By hand alone, the owner of a waterproof pH meter must be able to release and refit its electrode; the part that does this also closes the joint against a metre of water. Distances run down from the housing's shoulder: an O-ring of 1.2 mm cord sits in a 15.3 mm groove at 1.9 mm, an M17 × 1.5 thread runs from 3.5 mm to the neck's end at 9 mm, and there lies the electrode's flange, 15.2 mm across and 1.5 mm thick, its lower edge bevelled 0.4 mm at 45°. Below it is a 12 mm tube with an O-ring of 1.5 mm cord. A cap slides over everything, with 21.2 mm clear at the shoulder and 20.5 mm at 14 mm; allow 0.5 N m of hand torque and 30,000 pieces a year.

Owners tighten by feel, so the seals must not depend on it. Both rings are squeezed radially. A 17.2 mm bore over the neck's ring leaves 0.95 mm for 1.2 mm cord, 21%. A 14.4 mm bore round the tube leaves 1.2 mm for 1.5 mm cord, 20%.

The pull is taken by a 45° cone that meets the flange's bevel and clamps it on the neck's end. The same cone leads the lower ring into its bore. The collar stops 0.4 mm short of the shoulder, so it always clamps the flange first. A 1.5 mm lip underneath keeps the ring in.

I mould it in ABS on a core that unscrews; 5.25 mm of thread at 1.5 mm pitch needs three and a half turns. Sixteen ribs, 0.35 mm high and tapered along the pull, give wet fingers a hold. They measure 20.9 mm over their crests, which still passes the cap with about 0.15 mm a side.

The model, in CadQuery:

```python
"""Collar."""

from math import radians, tan
import cadquery as cq

CAP_LEAN = 1.5
PLAY = 0.1
THREAD_D, PITCH, THREAD_L, NECK_H = 17, 1.5, 5.5, 9  # ISO 261 M17 x 1.5
COLLAR_D, COLLAR_LIP, COLLAR_GAP, COLLAR_RIBS, RIB_R, RIB_H, RIB_L = 20.2, 1.5, 0.4, 16, 0.8, 0.35, 11.2
POCKET_D = 15.4
SHELL_GLAND = 1.2
SHELL_GROOVE_W = 2
SHELL_D = 12
FLANGE_T = 1.5
LEAN = tan(radians(CAP_LEAN))
COLLAR_H = NECK_H + FLANGE_T + SHELL_GROOVE_W + COLLAR_LIP
COLLAR_THREAD_Z = THREAD_L - NECK_H - PITCH / 2
GLAND_R = SHELL_D / 2 + SHELL_GLAND


def turned(*profile):
    """A solid of revolution through points (r, z)."""
    return cq.Workplane("XZ").polyline(profile).close().revolve(360, (0, 0, 0), (0, 1, 0))


outer, mouth, pocket = COLLAR_D / 2, THREAD_D / 2 + PLAY, POCKET_D / 2
bore, lip, seat = SHELL_D / 2 + PLAY, COLLAR_LIP - COLLAR_H, -NECK_H - FLANGE_T

collar = turned((0, 0), (0, -COLLAR_H), (outer - COLLAR_H * LEAN, -COLLAR_H), (outer, 0))
collar = collar.faces("<Z").edges().fillet(1.2)

rib = cq.Solid.makeCone(RIB_R - 0.28, RIB_R, RIB_L, pnt=cq.Vector(0, 0, -RIB_L))
ribs = (
    cq.Workplane("XY")
    .polarArray(outer + RIB_H - RIB_R, 0, 360, COLLAR_RIBS)
    .eachpoint(lambda loc: rib.moved(loc))
)
collar = collar.union(ribs)

gap = cq.Workplane("XY").workplane(offset=-COLLAR_GAP).circle(COLLAR_D).extrude(2 * COLLAR_GAP)
collar = collar.cut(gap)

# lip, seal bore, the cone that leads the ring in and clamps the flange, thread, and the bore for the neck's ring
collar = collar.cut(
    turned((0, -COLLAR_GAP), (0, -COLLAR_H), (bore, -COLLAR_H), (bore, lip), (GLAND_R, lip), (GLAND_R, seat), (pocket, seat + pocket - GLAND_R),
           (pocket, -NECK_H - 0.5), (THREAD_D / 2, -NECK_H - 0.5), (THREAD_D / 2, COLLAR_THREAD_Z), (mouth - 0.03, COLLAR_THREAD_Z),
           (mouth + 0.02, -COLLAR_GAP - 0.5), (mouth + 0.3, -COLLAR_GAP))
)

result = collar
```
